Lower half of a floor robot's bumper, 60,000 a year. Datum: floor under the drive axle; x right, y forward, z up, mm.

Outside it follows the body: front R1100 through (±132, 117), R260 to (±162, 46), R350 toward (±46, -150); corners R32 and R70; flank crowned R85, widest at z 47. It spans z 21 to 67, where a cap is joined on, and ends at |x| + y = 100.

Three bezels drop in from above. Camera: (±29, 41), (±36.5, 48), (±37.5, 68) in x, z. Lasers: (81, 69), (81.5, 49), (87, 40.5), (108, 49), (111, 60), (111.5, 68.5), and mirrored.

It moves 4 back and up to 4 sideways. It must clear a brush motor at (139, 79), z to 56, with an ear out to x 158.3, and wheel wells cornered at (±127.2, -38.8), z to 30.

Worst blow: 2.7 kg at 0.35 m/s, landing on a fixed hood whose front is at y 108.9, z 22.

The blow is 0.5 x 2.7 x 0.35² = 0.17 J, repeated for years, so I choose PC-ABS for toughness, injection moulded.

The flank is crowned, so the tool parts at its widest line, z 47. Above that the inside is nearly straight, so the core can draw. The price is an uneven wall: about 2 mm at the foot, 4.2 mm at the widest line and 1.6 mm at the cap.

Four ribs, at x ±20 and ±72, stand 4 mm ahead of the hood. They land on it at the end of the travel and take the blow low down, away from the joint with the cap.

The bezel notches are open at the top and widen upward, so the bezels drop in. On the right a local bulge, out to x 165.5, gives the brush motor's ear 4.9 mm of room. Inside each tail the foot is relieved up to z 31, to pass the wheel well on a sideways blow. That thins the wall at z 21 to 0.7 mm at the tail's very tip; it is back to 2 mm within 4 mm.

CAD program (build123d, mm):

```python
"""Bumper."""

import functools
import math
from build123d import *

WALL = 2.2
DRAFT = 0.7
BODY = (((132, 117), (162, 46), (46, -150)), (1100, 260, 350, 230), (32, 70, 40))
RIM = (((107, 84), (127, 37), (36, -132)), (600, 400, 420, 220), (8, 22, 8))
BULGE = ((120, 45, 10), (150, 47, 10), (165.5, 62, 12), (165.5, 108, 24), (120, 108, 10))
SKIRT = 21
WIDEST = 47
CREASE = 67
HEIGHT = 85
BARREL = 85  # radius of the flanks' crown
BULGE_TOP = 61
BUMPER_END = 100
CAP_EDGE = 1.6
RIDGE = 8.5
TRAVEL = 4
BUMP_RIBS = ((20, 39), (72, 60))  # place and top of the ribs that land on the roll's hood
NOSE = 127
BEZEL_BACK = 107
CAMERA_FRAME = ((-29, 41, 5), (29, 41, 5), (36.5, 48, 5), (37.5, 68, 3), (27, 79, 4), (-27, 79, 4), (-37.5, 68, 3), (-36.5, 48, 5))
LASER_FRAME = ((87, 40.5, 4), (108, 49, 5), (111, 60, 8), (111.5, 68.5, 8), (106.5, 77, 3), (92, 77.5, 3), (81, 68.8, 5), (81.5, 49, 5))
WHEEL_WELL = ((83.6, -26, 2), (106.6, -26, 2), (106.6, -36.8, 2), (125.2, -36.8, 4), (125.2, 42, 2), (106.6, 42, 0), (106.6, 45, 0), (83.6, 45, 0))
WELL_WALL = 2
ROLL_Y = 87
HOOD_R = 21.9
FRONT = Plane(origin=(0, 0, 0), x_dir=(1, 0, 0), z_dir=(0, -1, 0))  # sketches in x and z; heights on it are -y
SIDE = Plane.YZ  # sketches in y and z; heights on it are x
SUB, KEEP = Mode.SUBTRACT, Mode.INTERSECT


def upward(face):
    return face if face.normal_at().Z > 0 else -face


def outline(*corners):
    """A polygon through (x, y) or (x, y, corner radius)."""
    face = upward(Face(Wire.make_polygon([c[:2] for c in corners])))
    for c in corners:
        if len(c) > 2 and c[2]:
            face = face.fillet_2d(c[2], [face.vertices().sort_by_distance(c[:2])[0]])
    return upward(face)


def span(x0, x1, y0, y1, r=0):
    return outline((x0, y0, r), (x1, y0, r), (x1, y1, r), (x0, y1, r))


def grown(face, by):
    """An outline of lines and arcs, offset."""
    if not by:
        return face
    edges = face.outer_wire().offset_2d(by, kind=Kind.INTERSECTION).edges()
    straight = lambda e: ((e @ 0 + e @ 1) / 2 - e @ 0.5).length < 1e-6
    return upward(Face(Wire([Edge.make_line(e @ 0, e @ 1) if straight(e) else Edge.make_three_point_arc(e @ 0, e @ 0.5, e @ 1) for e in edges])))


@functools.cache
def shield(plan, grow=0):
    """A plan of arcs with rounded corners, symmetric about the centre line."""
    corners, sides, rounds = plan
    points = corners + tuple((-x, y) for x, y in corners[::-1])
    with BuildSketch() as sketch:
        with BuildLine():
            for k, radius in enumerate(sides + sides[-2:0:-1]):
                RadiusArc(points[k - 1], points[k], radius)
        make_face()
        for point, radius in zip(points, rounds + rounds[::-1]):
            fillet(sketch.vertices().sort_by_distance(point)[0], radius)
    return grown(upward(sketch.sketch.face()), grow)


def rise(face, start, end, draft=DRAFT, on=Plane.XY):
    """A sketch extruded from one height to another, narrowing by the draft."""
    way = Vector(0, 0, end - start)
    solid = Solid.extrude(Pos(0, 0, start) * face, way)
    if draft:
        sides = [f for f in solid.faces() if abs(f.normal_at().Z) < 0.5]
        solid = solid.draft(sides, Plane((0, 0, start), z_dir=way), draft)
    return on.location * solid


def slab(face, start, end, on=Plane.XY):
    return rise(face, start, end, 0, on)


def lofted(*levels, on=Plane.XY):
    """A ruled loft through (sketch, height) pairs."""
    return on.location * Solid.make_loft([(Pos(0, 0, z) * face).outer_wire() for face, z in levels], ruled=True)


def swept(plan, *profile):
    """A side profile run round a plan, and closed above and below. Points are (inset, height); [mid, end] is an arc."""
    faces = []
    for edge in plan.outer_wire().edges():
        start, along = edge @ 0, edge % 0
        out = Vector(along.Y, -along.X, 0)
        if plan.is_inside(edge @ 0.5 + Vector((edge % 0.5).Y, -(edge % 0.5).X, 0) * 0.2):
            out = -out
        place, last = lambda q: start - out * q[0] + Vector(0, 0, q[1]), profile[0]
        for step in profile[1:]:
            curve = Edge.make_three_point_arc(place(last), place(step[0]), place(step[1])) if isinstance(step, list) else Edge.make_line(place(last), place(step))
            if isinstance(step, list) and curve.radius > BARREL - 10:
                curve = Edge.make_bezier(curve @ 0, (curve @ 0.5) * 2 - (curve @ 0 + curve @ 1) / 2, curve @ 1)
            last = step[1] if isinstance(step, list) else step
            if edge.geom_type == GeomType.LINE:
                faces.append(Face.extrude(curve, edge @ 1 - start))
            else:
                faces.append(Face.revolve(curve, math.degrees(edge.length / edge.radius), Axis(edge.arc_center, (start - edge.arc_center).cross(along))))
    rims = Shell(faces).edges()
    lids = [Face(Wire([e for e in rims if abs((e @ 0.5).Z - z) < 1e-6])) for z in (profile[0][1], last[1])]
    return Solid(Shell(faces + lids)).fix()


def mirrored(solids):
    """Right-hand features with their left-hand twins."""
    return [*solids, *[s.mirror(Plane.YZ) for s in solids]]


def crown(z):
    """How far the flank lies inside the plan at a height."""
    return BARREL - math.sqrt(BARREL ** 2 - (z - WIDEST) ** 2)


def flank(top, inset=0):
    return (crown(SKIRT) + inset, SKIRT), [(inset, WIDEST), (crown(top) + inset, top)]


@functools.cache
def nose_skin(inset=0):
    """The barrel flank, and on it the cap's facet, which runs on 1 past the ridge."""
    edge, top = crown(CREASE) + 0.04 + inset, (shield(RIM, RIDGE - 1.2 + 0.72 * inset), HEIGHT + 1 - 1.95 * inset)
    foot = CREASE + CAP_EDGE - 0.55 * inset
    return swept(shield(BODY), *flank(CREASE, inset), (edge, foot)) + lofted((shield(BODY, -edge), foot), top)


def ahead_of(end):
    """The plan of all that lies ahead of a side of the bumper gap."""
    return outline((-200, end - 200), (-60, end - 60), (60, end - 60), (200, end - 200), (200, 200), (-200, 200))


def bezel_seat(frame, side=1, gap=0):
    """The opening in which a bezel sits; it narrows toward the face."""
    return rise(grown(outline(*[(side * x, z, r) for x, z, r in frame]), gap + 0.2), -BEZEL_BACK + 10, -NOSE, 0.55, FRONT)


def bezel_seats():
    return [bezel_seat(CAMERA_FRAME), bezel_seat(LASER_FRAME), bezel_seat(LASER_FRAME, -1)]


def bumper_reach():
    return rise(ahead_of(BUMPER_END), SKIRT - 1, HEIGHT + 1)


@functools.cache
def bumper_room(inset=0):
    """Inside the bumper; its upper part is straight so that the core draws out."""
    return swept(shield(BODY), (6.3 + inset, SKIRT - 1), (4.4 + inset, 31), (3.95 + inset, CREASE + 1))


def bulge_room(grow=0):
    return swept(outline(*BULGE), (2.3 - grow, SKIRT - 1), (2.75 - grow, BULGE_TOP - 8), (8 - grow, BULGE_TOP - WALL + grow))


def tail_relief(grow=0):
    """Inside the foot of the bumper's tail, so that it clears the wheel well over the whole side travel."""
    x, y = WHEEL_WELL[3][:2]
    return rise(span(x, x + WELL_WALL + TRAVEL + grow, y - 2 * TRAVEL, y + 4 * TRAVEL), SKIRT - 1, SKIRT + 10, -DRAFT)


def bump_rib(x, top):
    """At the end of the travel its foot lands on the roll's hood, which takes the blow below the weld."""
    back = ROLL_Y + HOOD_R + TRAVEL
    side = outline((back, SKIRT), (NOSE, SKIRT), (NOSE, top), (back + 8, top), (back + 0.15, SKIRT + 10))
    return slab(side, x - 2, x + 2, SIDE) & rise(span(x - 1.1, x + 1.1, ROLL_Y, NOSE + 2), SKIRT - 1, top + 1, 0.55)


with BuildPart() as part:
    add(swept(shield(BODY), *flank(CREASE)))
    add(swept(outline(*BULGE), (0.7, SKIRT), (0, WIDEST), [(1.2, BULGE_TOP - 6), (7.5, BULGE_TOP)]))
    add(bumper_reach(), mode=KEEP)
    add([bumper_room(), bulge_room(), *mirrored([tail_relief()])], mode=SUB)
    add(mirrored([bump_rib(x, top) & nose_skin(2) for x, top in BUMP_RIBS]))
    add(bezel_seats(), mode=SUB)

result = part.part
```
